When no further pack is connected, the spare DC socket on the rear of a battery pack stays live at up to 216 V behind its finger-safe wells, and something has to keep dust, tools and screws out of them. The socket's flange is 112 × 30 mm and flat, with two M4 threads 100 mm apart on its long centre line. A second socket, which has a cable in it, begins 27 mm above that line. The installer removes the part with a screwdriver. It is used indoors, and 4,000 are made a year.

A metal plate over a live socket would need an earth connection of its own. A flame-retardant polycarbonate sheet insulates, so it needs none, and it does not crack under a screw head.

The plate copies the flange, 112 × 30 mm, so it covers every well and stays 12 mm clear of the cable's socket. At 1.5 mm it is stiff enough between screws 100 mm apart, as the flange supports it all along.

Two 4.5 mm holes give the M4 screws 0.25 mm of play all round. The corners have a radius of 3 mm.

With no bends or threads, it is cut in one stroke by a steel-rule die, a cheap tool that suits 4,000 a year.

The part in OpenSCAD (millimetres):

```openscad
// Port cover. Closes the spare port. It insulates, and so needs no earth.

$fn = 96;

screw_clear = 4.5;
port = [70, 22];
port_jack_x = 50;
port_cover = [2 * port_jack_x + 12, port[1] + 8];
port_cover_t = 1.5;
corner_r = 3;
eps = 0.01;

module plate() {
    difference() {
        linear_extrude(port_cover_t)
            offset(r = corner_r)
                offset(delta = -corner_r)
                    square(port_cover, center = true);

        for (x = [-port_jack_x, port_jack_x])
            translate([x, 0, -eps])
                cylinder(d = screw_clear, h = port_cover_t + 2 * eps);
    }
}

plate();
```
